Please design the bottom of a folding pocket quadcopter. Datum: middle of the underside, nose +y, z up. Stay within 75 mm square.

- A deck lies on it at z = 6.
- Four arms turn about (±24.8, ±24.8), with 5.5 mm bores from z = 7.05 to 14.8. The top shell's bosses end there at z = 19.6, for 1.4 mm screws from below.
- Each open arm points outward on its diagonal. Its heel, a radial face 63° clockwise of the arm, reaches 7.2 mm out and down to z = 7.2. A finger pushes 8 N at 37 mm.
- The cell's door is 20.9 x 44 x 1.1 mm, from y = -23.55. Two 2.4 mm tabs at x = ±8 hook over the floor at its rear, and a sprung latch, 9 mm wide and 7.8 mm high, at its front.
- The cell is 19 x 32 x 7 mm and lies in the middle. Its battery socket, 7 x 5.4 x 4.2 mm, lies behind it at (-3, -20.3), with the leads toward -x.
- A 3.6 mm lens (x = 0, front) and 3 mm lamps (x = ±6.6, front and rear) look out at z = 3.4.
- A board's underside is at z = 3.3, with holes at (26.4, ±9). Its 11 x 1 mm card enters from +x at z = 2.55.

50,000 a year; three side slides at most.

One moulding has to carry the pivots, the stops and the electronics, so I take ABS, injection moulded, with 0.9 mm walls.

Each pivot is a hollow post, 5.4 mm at the foot and 5.0 mm at the top, 19.6 mm high. The screw goes up inside it and seats under a 0.9 mm end wall.

The 8 N at 37 mm becomes 8 x 37 / 6.4 = 46 N at the heel. A fin 1.6 mm wide and 4.8 mm deep rises to z = 9.1 to meet it. Bending is 46 x 2.15 / 6.1 mm³ = 16 MPa. Webs below z = 6 tie fin, post and wall together, and carry the deck.

The door sits on a 0.6 mm ledge in a recess, flush with the underside. Walls round the hatch form the cell's bay.

Front holes, rear holes and card slot point three ways, which uses the three slides. The card slot is 12 x 1.35 mm and flares outward, and a scallop under it lets a nail reach the card.

The model, in CadQuery:

```python
"""Lower shell."""

import math
import cadquery as cq

DISC_R = 32.5
PIVOT_SQUARE = 49.6
PIVOT_R = PIVOT_SQUARE / math.sqrt(2)
ARM_ANGLES = (45, 135, 225, 315)
WALL, DRAFT = 0.9, 0.6  # ABS mouldings
SEAM_Z = 6
ROUND_FLANK = ((0, 0), (0.03, 0.62), (0.3, 0.96), (1, 1))
POST_D, POST_Z, POST_BOSS_D, BODY_SCREW = 5.4, 19.6, 3.1, (1.4, 4)
STOP_ANGLE, STOP_RADII, STOP_L, STOP_Z = -63, (5.6, 7.2), 4.8, 9.1  # the fin of the lower shell that the open arm's heel meets
FRAME_Z = 4.5
GUSSETS = ((10, 7.5, SEAM_Z), (-80, 6.3, SEAM_Z), (200, 7.2, FRAME_Z))  # angle, reach and height
LOW_LOBES = ((7.2, ((6.5, 3), (5, 5.2), (1.5, 7.8)), 9.4), (7.9, ((7.2, 3.3), (5.5, 5.9), (1.6, 8.7)), 10.2))  # front, rear: tip, side, half width at the disc
DISH_FLANK = 2.6
BAY_W = 20
BAY_L = 33
HATCH_REAR, HATCH_FRONT, LEDGE, DOOR_GAP, DOOR_T = -23.1, 20, 0.6, 0.15, 1.1
LEDGE_Z = DOOR_T + DOOR_GAP
TAB_X = 8
TAB_W = 2.4
NAIL_NOTCH = (5, 1.3)
LATCH_W = 9
LATCH_H = 7.8
LATCH_ROOM = (LATCH_W / 2 + 0.6, HATCH_FRONT + 0.7, LATCH_H + 0.2)  # half width, front and roof of the room for the latch
EYE_Z, SEAT_Y, SEAT_W, LAMP_X, LAMP_D, LENS_D, CAMERA_W, CAMERA_L = 3.4, 27.2, 19, 6.6, 3, 3.6, 5, 3
SOCKET_AT = (-3, -20.3, DOOR_T)
FLOOR_VENT_X = 18.5
VENT_ROW_PITCH = 2.8
FLOOR_VENT = (11, 1.7)
CARD_SLOT, CARD_FLARE, CARD_GUIDE_X = (12, 1.35), 5, 28.4  # for a microSD card, 15 x 11 x 1, and the board's play on its screws; the guide ends at the socket's mouth
SCALLOP_X, SCALLOP_W = 29.4, (11.5, 8)  # room for a nail under the card's ridge: wide at the floor and at the card
BOARD_SCREW = (1.2, 3)
RECORDER = (15.4, 23)
RECORDER_AT = (21.5, 0, 3.3)
RECORDER_HOLES = ((4.9, -9), (4.9, 9))
CARD_Z = RECORDER_AT[2] - 0.75
PIVOTS = [cq.Location((0, 0, 0), (0, 0, 1), angle) * cq.Location((PIVOT_R, 0, 0)) for angle in ARM_ANGLES]


def polar(radius, angle):
    return radius * math.cos(math.radians(angle)), radius * math.sin(math.radians(angle))


def pilot(screw):
    """The hole in which a self-tapping screw cuts its thread."""
    return round(0.8 * screw[0], 1)


def mound(runs, z0, z1, flank, wall=0.0):
    """A body with a flat top at z1 and rounded flanks, on an outline at z0. Each run of (x, y, flank width) is a curve up to the next run.
    With wall: the room inside it, open at z0."""
    rows = [row for run in runs for row in run]
    foot = [cq.Vector(x, y, 0) for x, y, _ in rows]
    spans = []
    for before, point, after, row in zip(foot[-1:] + foot[:-1], foot, foot[1:] + foot[:1], rows):
        a, b = (cq.Vector(-step.y, step.x, 0).normalized() for step in (point - before, after - point))
        inward = (a + b) * (1 / (1 + a.dot(b)))
        spans.append((point + inward * wall, point + inward * row[2]))
    rise = math.copysign(1, z1 - z0)
    low, high = z0 - rise * 0.2 * bool(wall), z1 - rise * wall
    width, height = sum(row[2] for row in rows) / len(rows), abs(z1 - z0)
    guide = cq.Edge.makeBezier([cq.Vector(across * width, up * height, 0) for across, up in flank])
    sections = []
    for k in range(11):
        spot = guide.positionAt(k / 10)
        across, up = spot.x / width, spot.y / height
        points = [start + (crest - start) * across + cq.Vector(0, 0, low + (high - low) * up) for start, crest in spans]
        edges, first = [], 0
        for run in runs:
            spots = [i % len(rows) for i in range(first, first + len(run) + 1)]
            steps = [(foot[i] - foot[j]).Length for i, j in zip(spots, spots[1:])]
            curve = [points[i] for i in spots]
            if len(curve) == 3:
                edges.append(cq.Edge.makeThreePointArc(*curve))
            else:
                edges.append(cq.Edge.makeSpline(curve, parameters=[sum(steps[:i]) for i in range(len(spots))]))
            first += len(run)
        sections.append(cq.Wire.assembleEdges(edges))
    return cq.Workplane(obj=cq.Solid.makeLoft(sections))


def boss(d, z0, z1):
    """A round boss, d across at its free end z0, with draft toward its root z1."""
    root = d + 2 * abs(z1 - z0) * math.tan(math.radians(DRAFT))
    ends = (d / 2, root / 2) if z1 > z0 else (root / 2, d / 2)
    return cq.Solid.makeCone(*ends, abs(z1 - z0), cq.Vector(0, 0, min(z0, z1)))


def low_outline(flank):
    """The outline of the lower shell and the deck: the disc with its four lobes."""
    runs = []
    for k, (place, angle) in enumerate(zip(PIVOTS, ARM_ANGLES)):
        tip, side, half = LOW_LOBES[k // 2]
        root = math.sqrt(DISC_R ** 2 - half ** 2) - PIVOT_R
        lobe = [(root, -half), *[(u, -v) for u, v in side[::-1]], (tip, 0), *side, (root, half)]
        *points, corner = [(place * cq.Location((u, v, 0))).toTuple()[0] for u, v in lobe]
        runs += [[(p[0], p[1], flank) for p in points], [(corner[0], corner[1], flank), (*polar(DISC_R, angle + 45), flank)]]
    return runs


def dish_form(wall=0.0):
    return mound(low_outline(DISH_FLANK), SEAM_Z, 0, ROUND_FLANK, wall)


def block(x0, x1, y0, y1, z0, z1):
    """A rib or a room with draft, of these sizes at z0 and narrower at z1."""
    length, width = abs(x1 - x0), abs(y1 - y0)
    draft = 2 * abs(z1 - z0) * math.tan(math.radians(DRAFT))
    return (
        cq.Workplane("XY", origin=((x0 + x1) / 2, (y0 + y1) / 2, z0))
        .rect(length, width)
        .workplane(offset=z1 - z0)
        .rect(length - draft, width - draft)
        .loft(ruled=True)
    )


def post_bore():
    """The way up the inside of a post, for its screw."""
    return cq.Solid.makeCone(POST_D / 2 - WALL, POST_D / 2 - WALL - 0.2, POST_Z - WALL)


def side_holes():
    """What the three side cores form: the front's lens and lamp holes, the rear's lamp holes, and the card slot."""
    def hole(x, d, way):
        return cq.Solid.makeCone(d / 2, d / 2 + 0.25, 25, cq.Vector(x, way * (SEAT_Y + 1.3), EYE_Z), cq.Vector(0, way, 0))
    front = [hole(0, LENS_D + 0.1, 1), *[hole(x, LAMP_D + 0.06, 1) for x in (-LAMP_X, LAMP_X)]]
    rear = [hole(x, LAMP_D + 0.06, -1) for x in (-LAMP_X, LAMP_X)]
    flare = 2 * 25 * math.tan(math.radians(CARD_FLARE))
    slot = (
        cq.Workplane("YZ", origin=(CARD_GUIDE_X - 0.2, 0, CARD_Z))
        .rect(*CARD_SLOT)
        .workplane(offset=25)
        .rect(CARD_SLOT[0] + flare, CARD_SLOT[1] + flare)
        .loft(ruled=True)
    )
    floor, card = (width / 2 for width in SCALLOP_W)
    corners = [(-floor, -0.5), (floor, -0.5), (floor, 0), (card, CARD_Z - 0.4), (-card, CARD_Z - 0.4), (-floor, 0)]
    inner = cq.Wire.makePolygon([cq.Vector(SCALLOP_X, y, z) for y, z in corners], close=True)
    outer = inner.offset2D(22 * math.tan(math.radians(DRAFT)), "intersection")[0].translate(cq.Vector(22, 0, 0))
    scallop = cq.Solid.makeLoft([inner, outer], True)
    return [*front, *rear, slot.val(), scallop]


half, top = BAY_W / 2, SEAM_Z
shell = dish_form().cut(dish_form(WALL))

# Battery bay: a ledge for the door, and walls up to the deck
shell = (
    shell
    .union(block(-half - LEDGE - WALL, half + LEDGE + WALL, HATCH_REAR - LEDGE - WALL, HATCH_FRONT + LEDGE + WALL, WALL / 2, LEDGE_Z + WALL))
    .union(block(-half - 1, half + 1, HATCH_REAR - 1, HATCH_FRONT + 1, WALL, top))
    .cut(block(-half - 0.05, half + 0.05, HATCH_REAR - 0.05, HATCH_FRONT + 0.05, top, WALL / 2))
)
door = (
    cq.Workplane("XY", origin=(0, (HATCH_FRONT + HATCH_REAR) / 2, 0))
    .rect(BAY_W + 2 * LEDGE, HATCH_FRONT - HATCH_REAR + 2 * LEDGE)
    .extrude(LEDGE_Z)
    .edges("|Z")
    .fillet(0.8)
)
notch = (
    cq.Workplane("XY", origin=(0, HATCH_FRONT + LEDGE, 0))
    .rect(NAIL_NOTCH[0], 2 * NAIL_NOTCH[1])
    .extrude(LEDGE_Z)
    .edges("|Z")
    .fillet(1)
)
shell = shell.cut(door).cut(notch)

# Stops for the cell's ends; the rear one shields it from the socket
for x0, x1, way in ((-half - 0.5, 0.5, -1), (-half - 0.5, -5.5, 1), (5.5, half + 0.5, 1)):
    shell = shell.union(block(x0, x1, way * BAY_L / 2, way * (BAY_L / 2 + 1), LEDGE_Z, top))

# Gaps for the door's latch and tabs
shell = shell.cut(block(-LATCH_ROOM[0], LATCH_ROOM[0], HATCH_FRONT - 1, HATCH_FRONT + 3, top, WALL))
for x in (-TAB_X, TAB_X):
    shell = shell.cut(block(x - TAB_W / 2 - 0.6, x + TAB_W / 2 + 0.6, HATCH_REAR - 3, HATCH_REAR + 1, top, WALL))

# The socket's leads leave by a notch
shell = shell.cut(block(-half - 3, -half + 1, SOCKET_AT[1] - 2.3, SOCKET_AT[1] + 2.3, top, LEDGE_Z + WALL + 0.3))

# Seats for the camera and the lamps
for way, seats in ((1, ((0, LENS_D), (-LAMP_X, LAMP_D), (LAMP_X, LAMP_D))), (-1, ((-LAMP_X, LAMP_D), (LAMP_X, LAMP_D)))):
    for side in (1, -1):
        shell = shell.union(block(side * SEAT_W / 2, side * (-1 if way > 0 else 2 * LAMP_X - SEAT_W / 2), way * SEAT_Y, way * (SEAT_Y + 1), WALL / 2, top - 0.8))
    for x, d in seats:
        shell = shell.cut(
            cq.Workplane("XZ", origin=(x, way * (SEAT_Y + 0.5), EYE_Z + 2))
            .slot2D(4 + d + 0.06, d + 0.06, 90)
            .extrude(0.6, both=True)
        )
for way in (1, -1):
    shell = shell.union(block(way * (CAMERA_W / 2 + 0.05), way * (CAMERA_W / 2 + 0.05 + WALL), SEAT_Y - CAMERA_L, SEAT_Y + 0.5, WALL / 2, EYE_Z))

# Sill, cheeks and lintel that guide the card from the wall to its socket
inside = dish_form(WALL / 2)
cheek, board_edge = CARD_SLOT[0] / 2 + 0.3 + WALL, RECORDER_AT[0] + RECORDER[0] / 2
guide = block(CARD_GUIDE_X, DISC_R, -cheek, cheek, 0, RECORDER_AT[2] - 0.15).union(
    block(board_edge + 0.2, DISC_R, -cheek + 0.1, cheek - 0.1, CARD_Z, CARD_Z + 0.9 + WALL)
)
shell = shell.union(guide.intersect(inside))

# Beside each post a fin stops the open arm; gussets tie post, fin and wall together, and carry the deck
fin = block(*STOP_RADII, -STOP_L, 0.045, top - 0.3, STOP_Z).rotate((0, 0, 0), (0, 0, 1), STOP_ANGLE)
webs = [
    block(STOP_RADII[0] - 0.1, STOP_RADII[1] + 0.6, -STOP_L - 0.1, 0.15, 0, top).rotate((0, 0, 0), (0, 0, 1), STOP_ANGLE),
    *[block(2, reach, -0.5, 0.5, 0, z).rotate((0, 0, 0), (0, 0, 1), angle) for angle, reach, z in GUSSETS],
]
for pivot in PIVOTS:
    shell = shell.union(fin.val().moved(pivot))
    for web in webs:
        shell = shell.union(cq.Workplane(obj=web.val().moved(pivot)).intersect(inside))

post = (
    cq.Workplane("XZ")
    .polyline([(0, WALL / 2), (POST_D / 2 + 0.5, WALL / 2), (POST_D / 2 + 0.5, WALL), (POST_D / 2, WALL), (POST_D / 2 - 0.2, POST_Z - 0.3),
               (POST_D / 2 - 0.5, POST_Z), (0, POST_Z)])
    .close()
    .revolve(360, (0, 0, 0), (0, 1, 0))
    .edges("%CIRCLE")
    .filter(lambda e: abs(e.radius() - POST_D / 2) < 0.01)
    .fillet(0.4)
)
screw_hole = cq.Solid.makeCylinder(BODY_SCREW[0] / 2 + 0.1, POST_Z)
for pivot in PIVOTS:
    shell = (
        shell
        .union(post.val().moved(pivot))
        .cut(post_bore().moved(pivot))
        .cut(screw_hole.moved(pivot))
    )

# Vents on both sides of the bay
shell = shell.cut(
    cq.Workplane("XY")
    .rarray(2 * FLOOR_VENT_X, VENT_ROW_PITCH, 2, 7)
    .slot2D(*FLOOR_VENT)
    .extrude(WALL)
)

# Bosses for the recorder board
x, y, z = RECORDER_AT
for u, v in RECORDER_HOLES:
    shell = (
        shell
        .union(boss(POST_BOSS_D, z, WALL / 2).translate(cq.Vector(x + u, y + v, 0)))
        .cut(cq.Solid.makeCylinder(pilot(BOARD_SCREW) / 2, z, cq.Vector(x + u, y + v, 0.5)))
    )
for hole in side_holes():
    shell = shell.cut(hole)

result = shell
```
